- Keeps dust and splashes out of a robot joint, between its metal housing and its plastic cap.
- The two rims face each other in one flat plane. Screw posts set the gap between them at 1.35 mm, whatever the seal's force.
- Housing rim: inner radius 71 mm, outer radius at least 75 mm.
- Cap rim: outer radius at least 75 mm; its inner radius grows from 72.1 mm on one side to 73.1 mm on the opposite side.
- The seal may not show outside the rims.
- Only three screws close the thin plastic cap, so the seal must press lightly.
- Protection aimed at: IP54. The cap comes off for repairs, and the seal, glued to the cap's rim, comes off with it.
- Amount: 450 a year.

A thin cap on three screws would bow between them over a hard seal. Soft closed-cell EPDM foam needs little force and soaks up no water. A flat ring cut from 2 mm sheet is all the plane seam asks for.

Pressed to the 1.35 mm gap, the foam gives up 0.65 mm, about a third of its thickness. That leaves it some reserve where the rims are slightly uneven.

The ring runs from 71.8 to 74.5 mm radius. Outside, it stays 0.5 mm behind the rims' edge and out of sight; inside, it stays on the housing's rim. The cap's rim is set a little off the ring, so the contact is 2.4 mm wide on one side but only about 1.4 mm on the other. That narrow side is the place to watch in the splash test.

The model, in CadQuery:

```python
"""Large cap gasket."""

import cadquery as cq

# housing and cap inside
room_r = 71
GASKET_T = 2

result = cq.Workplane("XY").circle(room_r + 3.5).circle(room_r + 0.8).extrude(GASKET_T)
```
